This piece carries a palletizing robot's turntable on a plinth and lets its cables in. Datum: the waist axis at the plinth's top, x to the rear.

- Plinth: four M24 anchors at x ±255, y ±225 mm.
- Waist reducer: its fixed face, 300 mm across, sits 150 mm up, on twelve M16 at 118 mm radius, screwed from below. Its case, 368 mm across, turns from 165 mm upward; from 280 mm it is 416 mm across, and the heads of its screws hang from there to 266 mm, out to 207 mm radius.
- A fixed cable tube, 80 mm across, stands in the middle.
- Connector plate: 338 x 210 mm, upright, 406 mm to the rear. Cables need slack behind it.
- A 50 mm stop pin circles at 255 mm radius, its tip 268 mm up. At zero it stands at 175° from the rear. It must be met after 167° either way, and pushes with 115 kN.
- The turntable's underside is 296 mm up.

Loads: 9 kN m tilting, 7,800 N m about the axis. Splash water gets in. 300 a year.

The base is a hollow, heavy shape that has to be stiff and needn't be light, so it is sand cast in grey iron. A cone, 540 mm across at the foot and 410 at the collar, leads the tilting moment into a 606 x 544 mm foot. Four pads, 5 mm high, stand under the anchors, so the rest of the foot's underside stays as cast.

The reducer sits on a 28 mm floor. The space below is open, which is how its screws are reached. The well round the turning case clears it by about 4 mm at the bottom, and three 12 mm holes drain it.

The rear box has 20 mm side walls and 98 mm of depth for cable slack, and a tunnel joins it to the middle.

The stop lug, 66 x 64 mm, stands on a post against the cone and ends 4 mm under the turntable. At worst the 115 kN act at its top edge, 29 mm above its root, and bend it with 3.34 kN m / 45,000 mm³ = 74 MPa.

The model, in build123d:

```python
"""Base."""

import math
from functools import cache
from types import SimpleNamespace as Sizes
from build123d import *

def polar(r, angle):
    return r * math.cos(math.radians(angle)), r * math.sin(math.radians(angle))


def circle_of(r, count, first=0):
    return [polar(r, first + 360 * k / count) for k in range(count)]


DRAFT = 1.2                                    # of all sand castings
LEAD = 0.8                                     # lead-in of bores, seats and spigots
LEAD_ANGLE = 30
PITCH = {3: 0.5, 4: 0.7, 5: 0.8, 6: 1, 8: 1.25, 10: 1.5, 12: 1.75, 14: 2, 16: 2}
CORE = {3: 2.5, 4: 3.3, 5: 4.2, 6: 5, 8: 6.8, 10: 8.5, 12: 10.2, 14: 12, 16: 14}
CLEAR = {3: 3.4, 4: 4.5, 5: 5.5, 6: 6.6, 8: 9, 10: 11, 12: 13.5, 14: 15.5, 16: 17.5}
RUN_OUT = 2                                    # pitches drilled beyond a thread
POINT = 0.3                                    # a 118 degree drill's point, in diameters
REAM_STOCK, ZERO_PIN = 0.2, 8                  # on a reamed hole's diameter; the gauge pin that zeroes an axis
SEAL_80 = Sizes(d=80, od=100, w=10)
SCREW_RING = {10: Sizes(d=11, cord=1.5, deep=1.2), 16: Sizes(d=19, cord=2.5, deep=2)}     # O-rings in the joint face, round screws that stand in a grease room
PLUG_M = 14
PLUG_THREAD = 15
PLUG_CORE = 12.5
WAIST_RV = Sizes(out=300, length=156, plate=40, bore=116, body=368, front=15, flange=416, seat=(130, 152), top=170, case_r=196, case_n=16, case_m=14,
                 bolt_r=118, bolt_at=(-24, -8, 8, 24), bolt_m=16, bolt_deep=30, post=(100, 136), crank_r=102, crank_d=34, cam_d=50, spur_d=78, spur=(137, 154), ratio=35.61,
                 dowel=Sizes(d=16, length=40, deep=16, r=85))
WAIST_STOP_R = 255
WAIST_STOP_ANGLE = 175
STOP_POST, WAIST_LUG, WAIST_LUG_TOP = (246, 0, 112, 84), (66, 64), 292
FOOT_L, FOOT_W, FOOT_T, FOOT_HOLLOW, FOOT_PAD = 606, 544, 42, 20, 5
CONE_R, CONE_TOP, CONE_BLEND, COLLAR_R, COLLAR_TOP, WELL_R = 270, 205, 16, 205, 263, 190
WAIST_Z, FLOOR_T, RECESS = 150, 28, 6          # the waist carrier's face, sunk in the base's floor
ANCHORS = [(x, y) for x in (-255, 255) for y in (-225, 225)]      # for M24 anchors
ANCHOR_D, DOWEL_D = 25, 12
DOWELS = [(x, y) for x in (-190, 190) for y in (-240, 240)]
BOX_X, BOX_W, BOX_Z, BOX_WALL = (290, 406), 340, (14, 226), 18
BOX_NECK_W, BOX_NECK_TOP, BOX_LEAN = 150, 176, 4
DRAIN_ANGLE, DRAIN_AT, DRAIN_WAY, DRAIN_HOLE = 120, (246, 138), 150, (8, 14)      # grease drain of axis 1
TUBE_D = SEAL_80.d
TUBE_SEAT = 20
GUARD = Sizes(bore=62, seat=74, deep=7, flange=(82, 4))           # plastic rings that keep the harness off both its ends
WELL_DRAINS, WELL_DRAIN_D = circle_of(172, 3, 60), 12             # let splash water out of the reducer's well, 9 below its seal
WAIST_ZERO, ZERO_DEEP = polar(234, WAIST_STOP_ANGLE - 180), 16    # the hole for the gauge pin of axis 1, in the stop's lug
BOX_MID = sum(BOX_Z) / 2
PANEL_SCREWS = [(u, v) for u in (-110, 0, 110) for v in (-96, 96)] + [(-158, 0), (158, 0)]
TUNNEL_Z = 76
TUNNEL_H = 88
CABLE_SEAL_X = 272
CABLE_SEAL_T = 8
SEAL_GROOVE = 2.5
CLIP = Sizes(w=15, t=1, liner=1.8, bend=1.5, m=6, hole=6.4, wide=17.4, legs=2.2)
BASE_EARTHS = [(-25, 150), (25, 150)]
THREAD = Sizes(panel=14, waist_case=31, waist_motor=18, shoulder_case=25, shoulder_motor=18, carrier=31, buffer=22, cover=15, cap=20, stub=24, triangle=18, wrist_case=14, wrist_motor=18, pad=12, flange=18, clip=12, bracket=18, puller=24, journal=22)


def outline(*points):
    """An anticlockwise outline through corners (x, z, radius) and round eyes, tangent throughout."""
    radius = [p[2] if len(p) == 4 else 0 for p in points]
    spots, n, runs = [Vector(p[0], p[1]) for p in points], len(points), []
    for i in range(n):
        a, b = spots[i], spots[(i + 1) % n]
        turn = math.atan2(b.Y - a.Y, b.X - a.X) - math.acos((radius[i] - radius[(i + 1) % n]) / (b - a).length)
        out = Vector(math.cos(turn), math.sin(turn))
        runs.append((a + out * radius[i], b + out * radius[(i + 1) % n]))
    arcs = []
    for i, p in enumerate(points):
        come, go = [(b - a).normalized() for a, b in (runs[i - 1], runs[i])]
        if radius[i]:
            arcs.append(Edge.make_tangent_arc(runs[i - 1][1], come, runs[i][0]))
        else:
            back = p[2] * math.tan(math.acos(come.dot(go)) / 2)
            arcs.append(Edge.make_tangent_arc(spots[i] - come * back, come, spots[i] + go * back))
    return Face(Wire([e for i, arc in enumerate(arcs) for e in (arc, Edge.make_line(arc @ 1, arcs[(i + 1) % n] @ 0))]))


def oblong(x, z, w, h, r, turn=0):
    return outline(*[(a * w / 2, b * h / 2, r) for a, b in ((-1, -1), (1, -1), (1, 1), (-1, 1))]).rotate(Axis.Z, turn).translate((x, z))


def pad(face, height, edge=0, draft=3):
    """A drafted pad that stands on z = 0."""
    with BuildPart() as body:
        extrude(face, height, dir=(0, 0, 1), taper=draft)
        if edge:
            fillet(body.edges().group_by(Axis.Z)[-1], edge)
    return body.part


def half_section(profile):
    """(diameter, z) corners, with a chamfer as a third number, as (radius, z) points."""
    spots, points = [Vector(p[0] / 2, p[1]) for p in profile], []
    for i, p in enumerate(profile):
        ends = (spots[i - 1], spots[(i + 1) % len(spots)])
        points += [spots[i] + (end - spots[i]).normalized() * p[2] for end in ends] if len(p) == 3 else [spots[i]]
    return [(p.X, p.Y) for p in points]


def turned(*profile):
    """A round body about Z from the corners of its half section."""
    with BuildPart() as body:
        with BuildSketch(Plane.XZ):
            Polygon(*half_section(profile), align=None)
        revolve(axis=Axis.Z)
    return body.part


def bore(steps, lead=LEAD):
    """The room of a stepped bore, (diameter, depth) from its mouth at z = 0 downward; a third number is the lead-in of a seat further in."""
    d, top = steps[0]
    corners = [(0, 0), (d + 2 * lead, 0), (d, -lead), (d, -top)]
    for d, depth, *taper in steps[1:]:
        corners += [(d + 2 * sum(taper), -top), (d, -top - lead_length(sum(taper))), (d, -depth)]
        top = depth
    return turned(*dict.fromkeys(corners), (0, -top))


def lead_length(lead):
    return lead / math.tan(math.radians(LEAD_ANGLE))


def drilled(d, depth):
    return turned((0, 0), (d, 0), (d, -depth), (0, -depth - POINT * d))


def reamed(d, depth):
    core = d - REAM_STOCK
    return turned((0, 0), (d, 0), (d, -depth), (core, -depth), (core, -depth - 2), (0, -depth - 2 - POINT * core))


def ring_seat(m):
    """Diameter and depth of the counterbore for the O-ring round a screw."""
    return SCREW_RING[m].d + 2 * SCREW_RING[m].cord, SCREW_RING[m].deep


def tapped(m, depth, point=POINT):
    """The room of a blind tapped hole below z = 0."""
    floor = depth + RUN_OUT * PITCH[m]
    return turned((0, 0), (m, 0), (m, -depth), (CORE[m], -depth), (CORE[m], -floor), (0, -floor - point * CORE[m]))


def grease_way(depth):
    """A screw plug's thread, and the drilled way under it."""
    return turned((0, 0), (PLUG_M, 0), (PLUG_M, -PLUG_THREAD), (PLUG_CORE, -PLUG_THREAD), (PLUG_CORE, -depth), (0, -depth - POINT * PLUG_CORE))


def cut(room, frame, spots=((0, 0),)):
    """Takes a room out of the piece that is being built, at each spot of a frame."""
    add([frame * Pos(*spot) * room for spot in spots], mode=Mode.SUBTRACT)


def carrier_holes(rv):
    return [polar(rv.bolt_r, post + a) for post in (60, 180, 300) for a in rv.bolt_at]


def dowel_holes(rv):
    return [polar(rv.dowel.r, 60)]


BASE_PLUG = Rot(0, 0, DRAIN_ANGLE) * Pos(DRAIN_AT[0], 0, DRAIN_AT[1]) * Rot(0, 90 - DRAFT, 0)
BASE_DRAIN = Pos(*polar(WAIST_RV.crank_r, DRAIN_ANGLE), WAIST_Z)
PANEL_FACE = Plane((BOX_X[1], 0, BOX_MID), x_dir=(0, 1, 0), z_dir=(1, 0, 0)).location
BASE_LUG_AT = Rot(0, 0, WAIST_STOP_ANGLE - 180)
BASE_EARTHS_AT = [Plane((BOX_X[0] + BOX_WALL, y, z), x_dir=(0, 0, -y), z_dir=(1, 0, 0)).location for y, z in BASE_EARTHS]


def box_section(inset):
    """The connector box seen from the rear, about its middle."""
    u, v = BOX_W / 2 - inset, (BOX_Z[1] - BOX_Z[0]) / 2 - inset
    return outline((-u, -v, 26 - inset), (u, -v, 26 - inset), (u - BOX_LEAN, v, 48 - inset), (BOX_LEAN - u, v, 48 - inset))


def foot_outline():
    x, y, h = FOOT_L / 2, FOOT_W / 2, FOOT_HOLLOW
    return outline((-x, -y, 32), (x, -y, 32), (x, y, 32), (-x, y, 32), (-x, y - 100, 200), (-x + h, 60, 300), (-x + h, -60, 300), (-x, -y + 100, 200))


@cache
def base_skin():
    with BuildPart() as skin:
        add(turned((0, FOOT_PAD), (FOOT_L + FOOT_W, FOOT_PAD), (FOOT_L + FOOT_W, FOOT_T), (2 * CONE_R, FOOT_T), (2 * COLLAR_R + 3, CONE_TOP), (2 * COLLAR_R, COLLAR_TOP), (0, COLLAR_TOP)))
        fillet(edges().filter_by(GeomType.CIRCLE).filter_by(lambda e: abs(e.radius - CONE_R) < 0.1), CONE_BLEND)
        add(Pos(0, 0, FOOT_T) * pad(foot_outline(), COLLAR_TOP, draft=DRAFT), mode=Mode.INTERSECT)
        extrude(Pos(0, 0, FOOT_T) * foot_outline(), FOOT_T - FOOT_PAD, dir=(0, 0, -1), taper=DRAFT)
        add([Pos(0, 0, FOOT_PAD) * Rot(180, 0, 0) * pad(oblong(x, y, 76, 76, 26), FOOT_PAD) for x, y in ANCHORS])
        add(Pos(0, 0, FOOT_T) * pad(oblong(240, 0, 200, BOX_NECK_W, 20), BOX_NECK_TOP - FOOT_T, 14, DRAFT))
        add(BASE_LUG_AT * Pos(0, 0, FOOT_T) * pad(oblong(*STOP_POST, 10), COLLAR_TOP - FOOT_T, draft=DRAFT))
        add(BASE_LUG_AT * Pos(0, 0, COLLAR_TOP) * pad(oblong(WAIST_STOP_R, 0, *WAIST_LUG, 8), WAIST_LUG_TOP - COLLAR_TOP, 2, DRAFT))
        rib = DRAIN_AT[0] + (DRAIN_AT[1] - FOOT_T) * math.tan(math.radians(DRAFT))
        add(Rot(0, 0, DRAIN_ANGLE) * Pos(0, 0, FOOT_T) * pad(oblong(rib - 20, 0, 40, 40, 6), DRAIN_AT[1] + 16 - FOOT_T, draft=DRAFT))
        with BuildPart():
            extrude(PANEL_FACE * box_section(0), BOX_X[1] - BOX_X[0], dir=(-1, 0, 0))
            split(bisect_by=Plane((BOX_X[0], 0, 0), z_dir=(math.cos(math.radians(DRAFT)), 0, -math.sin(math.radians(DRAFT)))))
            fillet(faces().sort_by(Axis.X)[0].edges(), 10)
        add(turned((0, WAIST_Z + RECESS), (2 * WELL_R - 6, WAIST_Z + RECESS), (2 * WELL_R - 4, WAIST_Z + RECESS + 4), (2 * WELL_R, COLLAR_TOP), (0, COLLAR_TOP)), mode=Mode.SUBTRACT)
    return skin.part


def tunnel(more=0):
    return oblong(0, 0, BOX_NECK_W - 2 * BOX_WALL + 2 * more, TUNNEL_H + 2 * more, 14 + more)


@cache
def base_room():
    """The hollow under the floor, the cable tunnel and the inside of the box."""
    roof = WAIST_Z - FLOOR_T
    with BuildPart() as room:
        add(turned((0, -1), (2 * WELL_R + 46, -1), (2 * WELL_R + 44, roof - 20), (2 * WELL_R + 10, roof), (0, roof)))
        extrude(Plane.YZ.offset(150) * Pos(0, TUNNEL_Z) * tunnel(), 180, dir=(1, 0, 0))
        extrude(Plane.YZ.offset(CABLE_SEAL_X) * Pos(0, TUNNEL_Z) * tunnel(SEAL_GROOVE), CABLE_SEAL_T, dir=(1, 0, 0))
        extrude(PANEL_FACE * box_section(BOX_WALL + 2), BOX_X[1] - BOX_X[0] - BOX_WALL, dir=(-1, 0, 0))
    return room.part


with BuildPart() as base:
    add(base_skin())
    add(base_room(), mode=Mode.SUBTRACT)
    cut(bore([(WAIST_RV.out, RECESS)]), Pos(0, 0, WAIST_Z + RECESS))
    cut(bore([(TUBE_D, TUBE_SEAT), (GUARD.seat, FLOOR_T)]), Pos(0, 0, WAIST_Z))
    cut(drilled(CLEAR[WAIST_RV.bolt_m], FLOOR_T), Pos(0, 0, WAIST_Z), carrier_holes(WAIST_RV))
    cut(bore([ring_seat(WAIST_RV.bolt_m)], 0), Pos(0, 0, WAIST_Z), carrier_holes(WAIST_RV))
    cut(reamed(WAIST_RV.dowel.d, WAIST_RV.dowel.deep), Pos(0, 0, WAIST_Z), dowel_holes(WAIST_RV))
    cut(drilled(WELL_DRAIN_D, RECESS + FLOOR_T), Pos(0, 0, WAIST_Z + RECESS), WELL_DRAINS)
    cut(reamed(ZERO_PIN, ZERO_DEEP), Pos(*WAIST_ZERO, WAIST_LUG_TOP))
    for frame in BASE_EARTHS_AT:
        cut(tapped(CLIP.m, THREAD.clip), frame)
    cut(drilled(ANCHOR_D, FOOT_T), Pos(0, 0, FOOT_T), ANCHORS)
    cut(drilled(DOWEL_D, FOOT_T), Pos(0, 0, FOOT_T), DOWELS)
    cut(tapped(6, THREAD.panel), PANEL_FACE, PANEL_SCREWS)
    cut(grease_way(DRAIN_WAY), BASE_PLUG)
    cut(drilled(*DRAIN_HOLE), BASE_DRAIN)

result = base.part
```
